Everything in a shaken-tray feeder stands on this base, which itself rests on four soft M6 mounts at (±152, ±96), measured in mm from its centre. On top come:

- a housing, 270 x 220 mm outside, with M3 threads at (0, ±107), (±110, ±107) and (±132, ±80);
- four rubber tray mounts with M6 studs at (±108, ±83);
- upright coil magnets, one M5 screw each, at (±70, ±80), and side magnets at (-102, ±11) and (±11, -77), all to be centred on their coils at assembly;
- a backlight on M4 spacers at (±80, ±52), and a circuit board on M3 spacers at (±55, ±33).

The moving tray weighs 1.7 kg, and the still parts on the base 2.9 kg. The coils push with up to 48 N near 44 Hz, and the base should stay as quiet as possible. The feeder must lift off its mounts without being opened. 120 a year, indoors.

What the coils push up, they push down on this plate, so here weight is useful. In 8 mm steel it weighs 4.5 kg, which brings the still side to 7.4 kg: the plate moves 1.7/7.4 = 23 % as far as the tray. The same plate in aluminium would weigh 1.6 kg and move 38 %.

It measures 330 x 220 mm. The 30 mm beyond the housing at each end leaves the four foot screws in the open, countersunk so that nothing stands up.

Eight millimetres also takes the M6 studs of the tray mounts and the board's M3 spacers in threads of its own. The magnets get 5.5 mm holes for M5 screws; that quarter millimetre each way lets them be centred on the coils before they are tightened.

The outline is cut by laser, all holes are drilled in one jig to keep them in step, and the rim is chamfered by 0.5 mm for the hands that lift it.

The model, in build123d:

```python
"""Feeder base."""

import math
from functools import cache
from build123d import *

CLEAR = {3: 3.4, 4: 4.5, 5: 5.5, 6: 6.6, 8: 9, 12: 13.5}
SUNK_HEAD = {4: (8.96, 2.5), 5: (11.2, 3), 6: (13.44, 4), 8: (17.92, 5)}  # ISO 10642
EDGE_BREAK = 0.5
CUT = Mode.SUBTRACT
UNIT = {"x": Vector(1, 0, 0), "y": Vector(0, 1, 0), "z": Vector(0, 0, 1)}
CENTRE = ((0, 0),)


def polar(r, angle, about=(0, 0)):
    return about[0] + r * math.cos(math.radians(angle)), about[1] + r * math.sin(math.radians(angle))


def corners(dx, dy, about=(0, 0)):
    return [(about[0] + sx * dx, about[1] + sy * dy) for sx, sy in ((1, 1), (-1, 1), (-1, -1), (1, -1))]


def both_sides(x, y):
    return [(x, y), (x, -y)]


def oblong(x0, x1, y0, y1, r=0):
    with BuildSketch() as s, Locations(((x0 + x1) / 2, (y0 + y1) / 2)):
        if r:
            RectangleRounded(abs(x1 - x0), abs(y1 - y0), r)
        else:
            Rectangle(abs(x1 - x0), abs(y1 - y0))
    return s.sketch


def rounds(d, at=CENTRE):
    with BuildSketch() as s, Locations(*at):
        Circle(d / 2)
    return s.sketch


def outline(points, r=0):
    """A polygon, with its corners rounded if r is given."""
    turn = sum(a[0] * b[1] - b[0] * a[1] for a, b in zip(points, [*points[1:], points[0]]))
    with BuildSketch() as s:
        Polygon(*(points if turn > 0 else points[::-1]), align=None)
        if r:
            fillet(s.vertices(), r)
    return s.sketch


def plane_at(level, along):
    """Sketch plane across an axis; its coordinates are the two other axes in the order x, y, z."""
    return {"x": Plane.YZ.offset(level), "y": Plane.XZ.offset(-level), "z": Plane.XY.offset(level)}[along]


def pad(sketch, start, end, along="z", mode=Mode.ADD, taper=0):
    faces = (plane_at(start, along) * sketch).faces()
    way = UNIT[along] * math.copysign(1, end - start)
    extrude([f if f.normal_at().dot(way) > 0 else -f for f in faces], abs(end - start), taper=taper, mode=mode)


def pocket(sketch, start, end, along="z", taper=0):
    pad(sketch, start, end, along, CUT, taper)


def bore(d, start, end, at=CENTRE, along="z"):
    pocket(rounds(d, at), start, end, along)


def seat(level, at=(0, 0), along="z", way=1):
    """A place on a face, with its z axis along (way = 1) or against the axis."""
    return Location(Plane(plane_at(level, along).from_local_coords(at), z_dir=UNIT[along] * way))


def turned(profile, mode=Mode.ADD, places=(Location(),)):
    """A profile of (radius, height) points, revolved about the z axis of each place."""
    shape = Solid.revolve((Plane.XZ * outline(profile)).face(), 360, Axis.Z)
    add([shape.moved(place) for place in places], mode=mode)


def countersink(d, face, way, at=CENTRE, along="z", inner=0):
    """A 90 degree cone that opens to d at the face."""
    turned([(0, 0), (d / 2, 0), (inner / 2, (d - inner) / 2), *([(0, (d - inner) / 2)] if inner else [])], CUT, [seat(face, p, along, way) for p in at])


def break_rim(part, *levels):
    """Chamfers the outline of the flat face at each level."""
    flats = [max(part.faces().filter_by(Plane.XY).filter_by_position(Axis.Z, level - 0.01, level + 0.01), key=lambda f: f.bounding_box().diagonal) for level in levels]
    chamfer([e for f in flats for e in f.outer_wire().edges()], EDGE_BREAK)


FEEDER_BASE = (-165, 165, -110, 110, 4)
FEEDER_BASE_T = 8
FEEDER_FEET = corners(152, 96)
FEEDER = (270, 220)
WALL_T = 6
LONG_WALL_SCREWS, SHORT_WALL_SCREWS = (-110, 0, 110), (-80, 80)
WALL_SCREWS = [(x, s * (FEEDER[1] - WALL_T) / 2) for s in (-1, 1) for x in LONG_WALL_SCREWS] + [(s * (FEEDER[0] - WALL_T) / 2, y) for s in (-1, 1) for y in SHORT_WALL_SCREWS]
TRAY_MOUNTS = corners(108, 83)
COILS = corners(70, 80)
SIDE_COILS = [((-102, 0), 0), ((0, -77), 90)]
SIDE_EARS = both_sides(0, 11)
SIDE_SCREWS = [polar(y, turn + 90, at) for at, turn in SIDE_COILS for _, y in SIDE_EARS]
DRIVER_SCREWS = corners(55, 33)
BACKLIGHT_SCREWS = corners(80, 52)


@cache
def make_feeder_base():
    with BuildPart() as p:
        pad(oblong(*FEEDER_BASE), -FEEDER_BASE_T, 0)
        break_rim(p, -FEEDER_BASE_T, 0)
        for d, at in ((CLEAR[6], FEEDER_FEET), (CLEAR[3], WALL_SCREWS), (CLEAR[5], COILS + SIDE_SCREWS), (CLEAR[4], BACKLIGHT_SCREWS), (3, DRIVER_SCREWS), (6, TRAY_MOUNTS)):
            bore(d, -FEEDER_BASE_T, 0, at)
        countersink(SUNK_HEAD[6][0], 0, -1, FEEDER_FEET)
    return p.part


result = make_feeder_base()
```
